Lid for a table-top pump unit. Zero is the unit's centre at table height, and y points to the wearer. The lower case is 135 x 115 mm with R 24 corners and ends at height 60. Its lip stands 2 mm higher, from 1.35 to 2.4 mm inside the outline, with an 8.6 mm notch at x 20 on the side away from the wearer. Case screws, 2.9 x 9.5 mm, come up through 2.4 mm thick post tops at x ±50, y ±40, height 54.

The lid carries two boards, 1.6 mm thick, with undersides at height 54. They are screwed from below at x ±39, y -38 and 26, and at (-11, 50) and (39, 36). On the board sit a display, 50.3 x 19 mm and 8 mm high, at (0, -20), and five touch keys along y 12. Each key has a conductive foam post, 8 mm across and 12 mm long when free, which the lid's roof must squeeze by about 30%. A 12 mm stop switch goes at (54, 0). A 0.8 mm film covers the top. Total height with the switch: at most 80 mm. Yearly need: 20,000.

The lid is a shallow ABS tray that ends at 67 mm, which leaves room for the stop switch's button. Its ceiling is at 64 mm, just above the display's face at 63.6 mm. The board's top is at 55.6 mm, so the 12 mm key posts are squeezed to 8.4 mm, which is by 30%.

The roof is 3 mm thick, and a 0.8 mm recess takes the film flush. That leaves 2.2 mm of plastic over the touch keys, which are sensed through it, so the keys need no holes. Only the display and the switch have openings.

Ten bosses hang from the roof. Four reach down to the case posts at 54 mm, and six stop at 55.6 mm to seat the boards. All have pilot holes of about 2.3 mm for the same screw.

The rim is rebated by 2.3 mm to drop over the lip, and an 8 mm lug in it meets the notch, so the lid cannot go on backwards. All features draw straight up or down, and the tool needs no slide.

CAD program (build123d, mm):

```python
"""Top shell."""

import math
from build123d import *

PLAY = 0.3
CASE_L, CASE_W, CASE_H, CASE_R, CASE_DRAFT, WALL = 135, 115, 67, 24, 1.5, 2.4
SEAM = 60
LID_R = 3
LIP = 2
CEILING = CASE_H - WALL - 0.6
PANEL_IN, PANEL_T = 4.5, 0.8
LID_KEY = (20, 8)  # a lug in the lid's rebate and its notch in the lip, so that the lid fits one way only: x and width
POSTS = [(x, y) for x in (-50, 50) for y in (-40, 40)]
POST_TOP = 54
BOSS_D = 6
PILOT = 2.3
BOARD_T, BOARD_Z = 1.6, 54
CONTROL_SCREWS = [(x, y) for x in (-39, 39) for y in (-38, 26)]
CHARGE_SCREWS = [(-11, 50), (39, 36)]
DISPLAY_AT, DISPLAY_SIZE = (0, -20), (50.3, 19, 8)  # four digits of 0.56 inch
STOP_AT = (54, 0)
STOP_THREAD = (12, 15)
STOP_HOLE = STOP_THREAD[0] + PLAY


def tan(degrees):
    return math.tan(math.radians(degrees))


def trim(x=(-300, 300), y=(-300, 300), z=(-300, 300)):
    """A box between the given limits."""
    return Solid.make_box(x[1] - x[0], y[1] - y[0], z[1] - z[0], Plane((x[0], y[0], z[0])))


def case_plan(inset):
    with BuildSketch(Plane.XY.offset(SEAM)) as plan:
        RectangleRounded(CASE_L - 2 * inset, CASE_W - 2 * inset, CASE_R - inset)
    return plan.sketch


def case_half(inset, end, radius):
    """From the seam to the height end, drafted and rounded there."""
    with BuildPart() as half:
        extrude(case_plan(inset), abs(end - SEAM), dir=(0, 0, end - SEAM), taper=CASE_DRAFT)
        fillet(half.faces().sort_by(Axis.Z)[-1 if end > SEAM else 0].edges(), radius)
    return half.part


def peg(x, y, root, tip, d, draft=0.6):
    """A boss or a cored hole, d across at its tip and drafted toward its root."""
    wide = d / 2 + abs(tip - root) * tan(draft)
    return Solid.make_cone(wide, d / 2, abs(tip - root), Plane((x, y, root), z_dir=(0, 0, tip - root)))


def lid_key(play):
    x, wide = LID_KEY
    return trim((x - wide / 2 - play, x + wide / 2 + play), (-CASE_W, WALL - CASE_W / 2 + play), (SEAM, CASE_H))


LID_BOSSES = [(*p, POST_TOP) for p in POSTS] + [(*p, BOARD_Z + BOARD_T) for p in CONTROL_SCREWS + CHARGE_SCREWS]

with BuildPart() as shell:
    add(case_half(0, CASE_H, LID_R))
    add(case_half(WALL, CEILING, 1), mode=Mode.SUBTRACT)
    add(extrude(case_plan((WALL - PLAY) / 2), LIP + PLAY, mode=Mode.PRIVATE) - lid_key(0), mode=Mode.SUBTRACT)
    extrude(Pos(0, 0, CASE_H - SEAM) * case_plan(PANEL_IN - PLAY), -PANEL_T, mode=Mode.SUBTRACT)
    add([peg(x, y, CEILING + 1, tip, BOSS_D - 0.4) for x, y, tip in LID_BOSSES])
    add([peg(x, y, tip, CEILING + 0.4, PILOT - 0.15) for x, y, tip in LID_BOSSES], mode=Mode.SUBTRACT)
    with BuildSketch(Plane.XY.offset(CEILING)):  # the display shines through this window
        with Locations(DISPLAY_AT):
            RectangleRounded(DISPLAY_SIZE[0] + 2, DISPLAY_SIZE[1] + 2, 1)
        with Locations(STOP_AT):
            Circle(STOP_HOLE / 2)
    extrude(amount=WALL + 1, mode=Mode.SUBTRACT)

result = shell.part
```
